- Turning column of a robot arm, between its vertical base joint and its level shoulder joint.
- Datum: where the two axes cross; z up, x along the level axis toward the upper arm.
- Base joint's drive: 94 mm pilot, seated at z = −178 from below; eight M4 screws on an 86 mm circle, at 15° and 45° from x toward y and at each quarter turn on from these, with a 3 mm dowel on the same circle at 270°. Behind the seat it is 77 mm across.
- Lower end at z = −228, 112 mm across, with a 108 mm lip seal.
- Shoulder joint's torque sensor: 108 mm across, seated at x = −15.5, entered from +x; sixteen M4 screws on a 97 mm circle, with a 3 mm dowel midway between two of them, 26° from straight down toward +y; free inside 86 mm.
- That joint's drive, 110 mm across, turns inside this part from x = 52 to −5. The mouth at x = 51.4 is 120 mm across.
- A removable cover, held by six M3 screws, closes the side beyond x = −24. Wires pass behind it, from the sensor's centre down to the lower drive.
- Load: 137 N m, 333 N m in a hard stop.
- Yearly need: 300.

Two large joints meet at a right angle inside one skin. A sand casting round a single core gives that hollow shape, and three milling directions reach every seat.

The walls are 4 mm. In the column, about 98 mm across, 333 N m gives 333,000 / 26,700 = 12 MPa.

The lower drive sits against a ledge 9 mm thick, with its screws threaded right through. The sensor's wall is 8.5 mm thick and ends in the cover's plane at x = −24. Its 86 mm bore frees the spokes and lets a driver reach the sensor's inner screws once the cover is off.

The cast mouth is bored to 112 mm for 30 mm of depth, which leaves 1 mm round the turning drive. Under the sensor a cored window, 40 × 18 mm with drafted sides, leads the wires from the cover's side into the column.

The program leaves out the screw and pin holes. They must be added before the part is machined: the M4 threads through the ledge and through the sensor's wall, six M3 threads in the cover's plane, and a blind hole for each of the two dowels.

The part in build123d (millimetres):

```python
"""Shoulder, drawn without its screw and pin holes."""

import functools
import math
from collections import defaultdict, namedtuple
from dataclasses import dataclass
from build123d import *

SHOULDER_HEIGHT = 328
UPPER_ARM = 400
ELBOW_OFFSET = 50
FOREARM = 400
WRIST_OFFSET = 136
WALL = 4  # castings
SEAM_GAP = 0.6
RUN_OUT = 4  # a limb's body runs past its seam, and is faced to length
HUB_TAPER, CAP_TAPER = 1.3, 2.5  # degrees, on the two sides of a barrel's widest line
BASE_D = 112
BASE_H = 100
ARM_SEAM = 52  # from the arm's middle plane to the seams of axes 2 and 3
SHOULDER_D, ELBOW_D, BAND_D, WRIST_D = 120, 106, 96, 90
SHOULDER_SPLIT, SHOULDER_SIDE = -24, -52
ROLL_SEAM = 212  # from axis 3 along the forearm to the seam of axis 4
BEND_SEAM = -68
WRIST_SEAM = 62
WRIST_END_D = 95
COLUMN_END = BASE_H - SHOULDER_HEIGHT
Barrel = namedtuple("Barrel", "y z d seam widest crown edge")
Link = namedtuple("Link", "barrels rows blend port")
SHOULDER = Link((Barrel(0, 0, SHOULDER_D, ARM_SEAM - SEAM_GAP, 0, SHOULDER_SIDE, 27),),
                ((COLUMN_END, 0, BASE_D / 2, BASE_D / 2, BASE_D), (-180, 0, 53, 53, 106), (-130, 0, 50, 50, 100), (-90, 0, 48, 49, 100),
                 (-50, 0, 46, 50, 106), (0, 0, 38, 45, 104)), 24, COLUMN_END - RUN_OUT)
SECTION_POINTS, SECTION_STEP = 32, 13
Rim = namedtuple("Rim", "points way")
SHOULDER_RIM = Rim(((SHOULDER_SPLIT, 90), (SHOULDER_SPLIT, -62), (SHOULDER_SPLIT - 50, -112)), (-1, 0))
RIM_WALL = 8.5  # the ledge under a torque sensor's rim
ARM_WEB = 6  # closes the casting's section under its cover
SHOULDER_MOUTH, SHOULDER_MOUTH_L = 112, 30  # the bored collar in which the cartridge of axis 2 turns


def tan(degrees):
    return math.tan(math.radians(degrees))


def polar(radius, degrees):
    return radius * math.cos(math.radians(degrees)), radius * math.sin(math.radians(degrees))


def row_at(rows, z):
    """The limb's ellipse at z, on a smooth curve through its rows."""
    k = max([0] + [i for i in range(len(rows) - 1) if rows[i][0] <= z])
    before, a, b, after = rows[max(k - 1, 0)], rows[k], rows[k + 1], rows[min(k + 2, len(rows) - 1)]
    h = b[0] - a[0]
    t = (z - a[0]) / h
    return [(1 + 2 * t) * (1 - t) ** 2 * a[i] + t * t * (3 - 2 * t) * b[i]
            + h * t * (1 - t) * ((1 - t) * (b[i] - before[i]) / (b[0] - before[0]) - t * (after[i] - a[i]) / (after[0] - a[0])) for i in range(1, 5)]


def height_over(link, x, y, z):
    """How far a point lies outside the link's skin."""
    ends, first = [link.rows[0][0], link.rows[-1][0], 2 * (link.port or 0)], link.barrels[0]
    along = min(max(z, min(ends)), max(ends))
    middle, inward, outward, depth = row_at(link.rows, along)
    reach = inward if (x - first.widest) * (first.seam - first.widest) > 0 else outward
    far = (math.hypot((x - first.widest) / reach, 2 * (y - middle) / depth, (z - along) / outward) - 1) * outward
    for b in link.barrels:
        way = math.copysign(1, b.crown - b.seam)
        past = (x - b.widest) * way
        radius = b.d / 2 + abs(b.widest - b.seam) * tan(HUB_TAPER) - abs(past) * tan(CAP_TAPER if past > 0 else HUB_TAPER)
        u, v = math.hypot(y - b.y, z - b.z) - radius + b.edge, (x - b.crown) * way + b.edge
        barrel = math.hypot(max(u, 0), max(v, 0)) + min(max(u, v), 0) - b.edge
        blend = 3 + link.blend * math.tanh(abs(x - b.seam) / 14)  # runs out toward the seam, which stays round
        far = min(far, barrel) - max(blend - abs(far - barrel), 0) ** 3 / (6 * blend ** 2)
    return far


def section_planes(link):
    """Planes (x, z, direction in XZ) square to the limb, which fan round each crotch until they lie in the barrel's seam."""
    middle, fans = (link.rows[0][0] + link.rows[-1][0]) / 2, []
    for b in link.barrels:
        way, side = math.copysign(1, middle - b.z), math.copysign(1, b.crown - b.seam)
        z, angle, fan = b.z + way * (b.d / 2 + 12), 90, []
        turns = [1] * 16 + [0.9, 0.7, 0.5, 0.3, 0.1, 0]
        for turn in turns:
            fan.append((b.seam, z, side * polar(1, angle)[0], -way * polar(1, angle)[1]))
            z, angle = z + way * SECTION_STEP * (1 - turn) ** 1.5, angle - 90 * turn / sum(turns)
        fans.append(fan)
    x, start, side, _ = fans[0][-1]
    last = fans[1][::-1] if link.port is None else [(x, link.port, side, 0)]
    count = round(abs(last[0][1] - start) / SECTION_STEP)
    return fans[0] + [(x, start + (last[0][1] - start) * k / count, side, 0) for k in range(1, count)] + last


def quarters(points):
    """Four splines that run smoothly into each other round a ring of points."""
    n, ring = len(points) // 4, points * 2
    leads = [(ring[k + 1] - ring[k - 1]) * (2 / 3) - (ring[k + 2] - ring[k - 2]) / 12 for k in range(0, 5 * n, n)]
    return [Edge.make_spline(ring[k * n:k * n + n + 1], [lead / pace for lead in leads[k:k + 2]], parameters=[pace * i for i in range(n + 1)], scale=False)
            for k, pace in enumerate((1, 2, 1, 2))]


@functools.cache
def link_skin(link, wall=0):
    """The link's outer body, or with a wall the room in it, as one loft from seam to seam."""
    wires, u, y = [], link.barrels[0].d / 2 + 12, link.barrels[0].y
    for x0, z0, dx, dz in section_planes(link):
        def reach(du, dy):
            near, far = 0, 130
            for _ in range(18):
                r = (near + far) / 2
                p = (x0 + (u + r * du) * dx, y + r * dy, z0 + (u + r * du) * dz)
                h = height_over(link, *p)
                slope = math.hypot(*(height_over(link, *(c + 0.1 * (i == k) for i, c in enumerate(p))) - h for k in range(3))) / 0.1 if -2 * wall < h < 0 else 1
                near, far = (r, far) if h + wall * slope < 0 else (near, r)
            return near
        for _ in range(3):
            out, back, left, right = reach(1, 0), reach(-1, 0), reach(0, 1), reach(0, -1)
            u, y = u + (out - back) / 2, y + (left - right) / 2
        points = []
        for k in range(SECTION_POINTS):
            du, dy = polar(1, 45 + 360 * k / SECTION_POINTS)
            du *= (out + back) / (left + right)
            r = reach(du, dy)
            points.append((x0 + (u + r * du) * dx, y + r * dy, z0 + (u + r * du) * dz))
        wires.append(Wire(quarters([Vector(p) for p in points])))
    return Solid.make_loft(wires)


def outline(points, plane=Plane.XZ):
    """A closed sketch through (u, v) or (u, v, corner radius)."""
    with BuildSketch(plane) as sketch:
        with BuildLine():
            Polyline(*[p[:2] for p in points], close=True)
        make_face()
        for u, v, radius in (p for p in points if len(p) == 3):
            fillet(sketch.vertices().sort_by_distance((u, v, 0))[0], radius)
    return sketch.sketch


def beyond(rim, shift=0):
    """All that lies on the cover's side of its rim."""
    near, far = ([(x + rim.way[0] * s, z + rim.way[1] * s) for x, z in rim.points] for s in (shift, 250))
    return Solid.extrude(outline(near + far[::-1], Plane.XZ.offset(200)).face(), (0, 400, 0))


SLIP = 0.04  # a pilot's play, off the shaft
SEAT_LEAD_IN = 0.6
PILOT_DEPTH = 2.5
BEARING_W = 7
SEAL_W = 4
WINDING_H = 5
REAR_PLATE_T = 8
HUB_FACE = -1
SHAFT_END = -11
TRACKS = -22
READER_RISE = 24
BOARD_RISE = 5
BOARD_T = 1.6
SEAT_DEPTH, LEDGE_T = 3, 9
SEAM_SEAL_H = 2
SEAM_LIP = 2


@dataclass(frozen=True)
class Tail:
    """What cartridges with one cable bore share."""
    name: str
    bore: float
    seat: float  # of wave generator and brake hub
    journal: float
    race: float
    bearing: int
    seal: float
    tube_seal: float
    brake_d: float
    brake_pcd: float
    hub: float
    hub_flats: float
    tail_race: float
    tail_bearing: int
    ring_seat: float
    ring_d: float
    nose: float  # the output's pilot
    post: float  # radius at which the cable guide is screwed to the output


LARGE = Tail("large", bore=15, seat=24, journal=25, race=37, bearing=6805, seal=33, tube_seal=25, brake_d=68, brake_pcd=57,
             hub=33, hub_flats=29, tail_race=23, tail_bearing=6703, ring_seat=28, ring_d=44, nose=22, post=14)
SMALL = Tail("small", bore=10, seat=18, journal=20, race=32, bearing=6804, seal=26, tube_seal=19, brake_d=46, brake_pcd=38,
             hub=26, hub_flats=23, tail_race=18, tail_bearing=6701, ring_seat=22, ring_d=36, nose=15, post=10.5)
Bolts = namedtuple("Bolts", "pcd count m")


@dataclass(frozen=True)
class Size:
    """A cartridge, named by the size of its strain wave gear."""
    gear: int
    tail: Tail
    rated: float
    peak: float
    d: float
    neck: float
    flange: float
    pilot: float
    spline_w: float
    cup_l: float
    boss: float
    roller_d: float
    roller_w: float
    roller_flange: float
    roller_kn: tuple  # dynamic and static rating
    stator: float
    stator_bore: float
    stack: float
    rotor_bore: float
    motor_nm: float
    nm_per_amp: float
    rpm: int
    drive: str
    brake: str
    brake_nm: float  # through the gear it stays under the peak
    sensor_t: float
    hub: float
    rim_bore: float
    spokes: int
    spoke_w: float
    case_bolts: Bolts
    cup_bolts: Bolts
    hub_bolts: Bolts
    rim_bolts: Bolts
    rim_pin: float = 0  # angle of the dowel between sensor and link

    amps = property(lambda s: s.motor_nm / s.nm_per_amp)
    pitch_d = property(lambda s: s.gear * 2.54)
    spline_top = property(lambda s: s.flange + s.spline_w)
    cup_top = property(lambda s: s.spline_top + s.cup_l)
    output = property(lambda s: s.cup_top + s.roller_w + 1)
    face = property(lambda s: s.output + s.sensor_t)
    sensor_d = property(lambda s: s.d - 2)
    slip = property(lambda s: 0.1 if s.d > 100 else SLIP)
    seal_z = property(lambda s: s.flange - PILOT_DEPTH - SEAL_W)
    front_bearing = property(lambda s: s.seal_z - BEARING_W)
    stack_top = property(lambda s: s.front_bearing - 1)
    stack_end = property(lambda s: s.stack_top - s.stack)
    rear_bearing = property(lambda s: s.stack_end - 4 - BEARING_W)
    back = property(lambda s: s.stack_end - WINDING_H - 1 - REAR_PLATE_T)
    brake_seat = property(lambda s: s.back + HUB_FACE)
    shaft_end = property(lambda s: s.back + SHAFT_END)
    tube_end = property(lambda s: s.back + TRACKS)
    reader = property(lambda s: s.back - READER_RISE)
    board = property(lambda s: s.reader - BOARD_T - BOARD_RISE)
    leads = property(lambda s: (s.stator + s.stator_bore) / 4 - 0.5)


S32 = Size(32, LARGE, rated=137, peak=333, d=110, neck=93, flange=8, pilot=90, spline_w=14, cup_l=24, boss=52, roller_d=78, roller_w=14, roller_flange=6, roller_kn=(18, 24.3),
           stator=85, stator_bore=63, stack=18, rotor_bore=51, motor_nm=1.9, nm_per_amp=0.15, rpm=3300, drive="Drive board", brake="large", brake_nm=2.5,
           sensor_t=10, hub=68, rim_bore=86, spokes=12, spoke_w=3.5,
           case_bolts=Bolts(102, 16, 4), cup_bolts=Bolts(40, 8, 8), hub_bolts=Bolts(56, 12, 5), rim_bolts=Bolts(97, 16, 4))
S25 = Size(25, LARGE, rated=67, peak=157, d=94, neck=77, flange=8, pilot=74, spline_w=10, cup_l=22, boss=42, roller_d=64, roller_w=13, roller_flange=7, roller_kn=(16.7, 20.9),
           stator=70, stator_bore=51, stack=18, rotor_bore=40, motor_nm=1.25, nm_per_amp=0.115, rpm=4200, drive="Drive board", brake="medium", brake_nm=1.2,
           sensor_t=10, hub=55, rim_bore=70, spokes=12, spoke_w=3,
           case_bolts=Bolts(86, 12, 4), cup_bolts=Bolts(32, 8, 6), hub_bolts=Bolts(43, 8, 5), rim_bolts=Bolts(81, 12, 4))
S17 = Size(17, SMALL, rated=24, peak=54, d=80, neck=66, flange=6, pilot=64, spline_w=6.5, cup_l=21.5, boss=31, roller_d=50, roller_w=11, roller_flange=7.5, roller_kn=(7.6, 8.9),
           stator=60, stator_bore=43, stack=10, rotor_bore=33, motor_nm=0.5, nm_per_amp=0.11, rpm=4400, drive="Wrist drive board", brake="small", brake_nm=0.5,
           sensor_t=8, hub=43, rim_bore=60, spokes=8, spoke_w=2.5,
           case_bolts=Bolts(73, 12, 3), cup_bolts=Bolts(23, 8, 4), hub_bolts=Bolts(32, 8, 4), rim_bolts=Bolts(69, 8, 3),
           rim_pin=-12)  # beside the tool socket


def frame(at, z_dir=(0, 0, 1), x_dir=None):
    return Location(Plane(at, x_dir=x_dir, z_dir=z_dir))


FLIP = Rot(0, 180, 0)
Mount = namedtuple("Mount", "size place depth seam_d")
MOUNTS = (Mount(S25, frame((0, 0, COLUMN_END + 50), (0, 0, -1), (1, 0, 0)), 50, BASE_D),
          Mount(S32, frame((ARM_SEAM + 3.5, 0, 0), (-1, 0, 0), (0, 0, -1)), 3.5, SHOULDER_D),
          Mount(S25, frame((ARM_SEAM + 3.5, ELBOW_OFFSET, UPPER_ARM), (-1, 0, 0), (0, 0, 1)), 3.5, ELBOW_D),
          Mount(S17, frame((0, -ELBOW_OFFSET, ROLL_SEAM - 54), (0, 0, 1), (1, 0, 0)), 54, BAND_D),
          Mount(S17, frame((BEND_SEAM + 48, 0, 0), (-1, 0, 0), (0, 0, 1)), 48, WRIST_D + 2),
          Mount(S17, frame((0, 0, WRIST_SEAM - 32), (0, 0, 1), (-1, 0, 0)), 32, WRIST_END_D))
OFFSETS = (Pos(0, 0, SHOULDER_HEIGHT), Pos(), Pos(0, ELBOW_OFFSET, UPPER_ARM), Pos(0, -ELBOW_OFFSET, FOREARM), Pos(-WRIST_OFFSET, 0, 0), Pos())
SENSOR_SEATS = [(step if k < 2 else step.inverse()) * m.place * Pos(0, 0, m.size.face) for k, (step, m) in enumerate(zip(OFFSETS, MOUNTS))]
PITCH = {2: 0.4, 3: 0.5, 4: 0.7, 5: 0.8, 6: 1, 8: 1.25, 10: 1.5, 12: 1.75, 16: 1.5, 20: 1.5}
HOLES = defaultdict(dict)  # screw and pin holes of each piece; none are listed here, so drill() cuts nothing


def pitch_of(bore):
    return bore.fine or PITCH[bore.d]


def tap_drill_depth(bore):
    return bore.depth + 2 * pitch_of(bore)


@functools.cache
def hole_cutter(bore):
    r, lead = bore.d / 2, -0.5
    points = [(0, lead), (r, lead)]
    if bore.sink:
        points = [(0, lead), (bore.head / 2, lead), (bore.head / 2, bore.sink), (r, bore.sink)]
    if bore.cone:
        points = [(0, lead), (bore.cone / 2 - lead, lead), (r, bore.cone / 2 - r)]
    end = bore.depth + 0.3 * bore.through
    points.append((r, end))
    if bore.kind == "tap" and not bore.through:
        core = r - pitch_of(bore) / 2
        points += [(core, end), (core, tap_drill_depth(bore))]
        end = tap_drill_depth(bore) + core * tan(20)
    if bore.kind == "drill" and not bore.through:
        end += r * tan(31)
    return Solid.revolve(outline(points + [(0, end)]).face(), 360, Axis.Z)


def drill(piece):
    """Cuts the piece's screw and pin holes into the part that is being built."""
    if HOLES[piece]:
        add([frame(*where) * hole_cutter(bore) for where, bore in HOLES[piece].items()], mode=Mode.SUBTRACT)


def disc(d, z0, z1, bore=0):
    return Solid.revolve(outline([(bore / 2, z0), (d / 2, z0), (d / 2, z1), (bore / 2, z1)]).face(), 360, Axis.Z)


CAST_STOCK, CAST_FILLET = 2, 3
SHOULDER_WINDOW = (0, -68, 40, 18, 8)


def ledge(mount, stock=0):
    """The cast ring on which a cartridge is seated, with the stock on its back."""
    return mount.place * disc(mount.seam_d + 4, -LEDGE_T - stock, SEAT_DEPTH if mount.depth > 10 else mount.depth + 1, mount.size.neck + 1 - 2 * CAST_STOCK)


def blend_ledge(room, at):
    """Rounds the root of the ledge whose back lies in the plane at."""
    back, = room.faces().filter_by(lambda face: face.is_planar and face.is_coplanar(Plane(at)))
    fillet(back.outer_wire().edges(), CAST_FILLET)


def cartridge_seat(mount):
    """Diameter and floor of the bores at a seam: seal rebate, pilot, and the way through the ledge."""
    return (mount.seam_d - 2 * SEAM_LIP, mount.depth + SEAM_GAP - SEAM_SEAL_H), (mount.size.d, 0), (mount.size.neck + 1, -LEDGE_T - 0.5)


def seat_mouth(mount):
    """How far the pilot's bore reaches over the seat."""
    return min(SEAT_DEPTH, cartridge_seat(mount)[0][1])


def lead_in(at, d):
    """The chamfer at the mouth of a bore, which opens along the z of at."""
    return at * Pos(0, 0, -SEAT_LEAD_IN - 0.2) * Solid.make_cone(d / 2 - 0.2, d / 2 + SEAT_LEAD_IN + 0.2, SEAT_LEAD_IN + 0.4)


def bore_cartridge_seat(mount):
    add(mount.place * disc(mount.seam_d + 20, mount.depth, mount.depth + 10), mode=Mode.SUBTRACT)
    for d, floor in cartridge_seat(mount):
        add(mount.place * disc(d, floor, mount.depth + 1), mode=Mode.SUBTRACT)
    add(lead_in(mount.place * Pos(0, 0, seat_mouth(mount)), mount.size.d), mode=Mode.SUBTRACT)


def sensor_ledge(axis, d):
    return SENSOR_SEATS[axis] * disc(d, -SEAT_DEPTH, RIM_WALL, MOUNTS[axis].size.rim_bore - 2 * CAST_STOCK)


def bore_sensor_seat(axis):
    size = MOUNTS[axis].size
    add(SENSOR_SEATS[axis] * disc(size.sensor_d, -SEAT_DEPTH - 0.5, 0), mode=Mode.SUBTRACT)
    add(SENSOR_SEATS[axis] * disc(size.rim_bore, -1, RIM_WALL + 0.5), mode=Mode.SUBTRACT)
    add(lead_in(SENSOR_SEATS[axis] * Pos(0, 0, -SEAT_DEPTH) * FLIP, size.sensor_d), mode=Mode.SUBTRACT)


def window(sizes, x, length=60):
    """A cored opening that runs from x toward -x, with its draft."""
    y, z, width, height, radius = sizes
    with BuildPart() as plug:
        with BuildSketch():
            RectangleRounded(width, height, radius)
        extrude(amount=length, taper=2)
    return frame((x, y, z), (-1, 0, 0), (0, 1, 0)) * plug.solid()


SHOULDER_SEAM = frame((SHOULDER.barrels[0].seam, 0, 0), (1, 0, 0))


@functools.cache
def shoulder_room():
    with BuildPart() as room:
        add(link_skin(SHOULDER, WALL))
        add(beyond(SHOULDER_RIM, -ARM_WEB), mode=Mode.SUBTRACT)
        add([ledge(MOUNTS[0]), sensor_ledge(1, SHOULDER_D + 6)], mode=Mode.SUBTRACT)
        add(SHOULDER_SEAM * disc(SHOULDER_D, -SHOULDER_MOUTH_L, 1, SHOULDER_MOUTH - 2 * CAST_STOCK), mode=Mode.SUBTRACT)
        blend_ledge(room, MOUNTS[0].place * Pos(0, 0, -LEDGE_T))
    return room.solid()


with BuildPart() as shoulder:
    add(link_skin(SHOULDER))
    add(beyond(SHOULDER_RIM), mode=Mode.SUBTRACT)
    add(shoulder_room(), mode=Mode.SUBTRACT)
    add(window(SHOULDER_WINDOW, SHOULDER_SPLIT + RIM_WALL + 4), mode=Mode.SUBTRACT)
    bore_cartridge_seat(MOUNTS[0])
    bore_sensor_seat(1)
    add(SHOULDER_SEAM * disc(SHOULDER_MOUTH, -SHOULDER_MOUTH_L - 0.5, 1), mode=Mode.SUBTRACT)
    drill("Shoulder")

result = shoulder.part
```
